Two coil springs press a robot's drive wheels to the floor, and each needs a seat at both ends. The spring is 25 mm outside, of 3 mm wire, 62 long when free, with a rate of 15.5 N/mm.

Each one stands between two aluminium plates whose faces are 55 mm apart at rest, and there it must be 51 mm long. Each plate has an M5 thread on the spring's axis, 6 mm deep in the thinner one. The lower plate swings about 4° either way, so the spring's length varies between about 44 and 57 mm and its ends tilt slightly. The pivot lies 65 mm below that plate's upper face, so the spring's lower end also moves about 5 mm sideways, either way. It must not walk sideways or jump off.

Dry indoor use. All four seats in a robot are to be the same: forty a year.

At its shortest the spring pushes with (62 - 44) × 15.5 = 280 N, so strength is no issue; the seat has to locate it. It is a round part with one bore, turned from 6061 bar and parted off.

The plates leave 4 mm beyond the spring's 51, so each flange is 2 mm thick. At 28 mm across it stands 1.5 mm beyond the coil.

A spigot of 18.4 mm enters the coil's 19 mm bore. The 0.6 mm of play lets the end tilt with the arm without binding. Towards either end of the swing the 5 mm of sideways movement leans the coil against the spigot, which keeps it in place. It rises 9 mm above the flange, so it holds the closed end turn and the start of the next, and a 1 mm chamfer leads the spring on. A 5.5 mm hole takes an M5 × 16 screw: 11 mm lies in the seat and 5 mm in the plate, so it doesn't come through.

CAD program (FreeCAD, mm):

```python
"""Spring seat."""

import FreeCAD as App
import Part
from FreeCAD import Vector

SPRING_D = 25
SPRING_WIRE = 3
SPRING_SEAT_D, SPRING_SEAT_T, SPRING_SEAT_H, SPRING_PLAY = 28, 2, 11, 0.6
CLEAR = {2: 2.4, 3: 3.4, 4: 4.5, 5: 5.5, 6: 6.6, 8: 9}


def turned(*points):
    """Revolves a half section, given as (radius, z), about z."""
    corners = [Vector(x, 0, z) for x, z in points]
    section = Part.Face(Part.makePolygon(corners + corners[:1]))
    return section.revolve(Vector(0, 0, 0), Vector(0, 0, 1), 360)


SPRING_SPIGOT_D = SPRING_D - 2 * SPRING_WIRE - SPRING_PLAY

r, spigot, hole = SPRING_SEAT_D / 2, SPRING_SPIGOT_D / 2, CLEAR[5] / 2
seat = turned((hole, 0), (r, 0), (r, SPRING_SEAT_T), (spigot, SPRING_SEAT_T), (spigot, SPRING_SEAT_H - 1), (spigot - 1, SPRING_SEAT_H), (hole, SPRING_SEAT_H))

result = seat
Part.show(result)
```
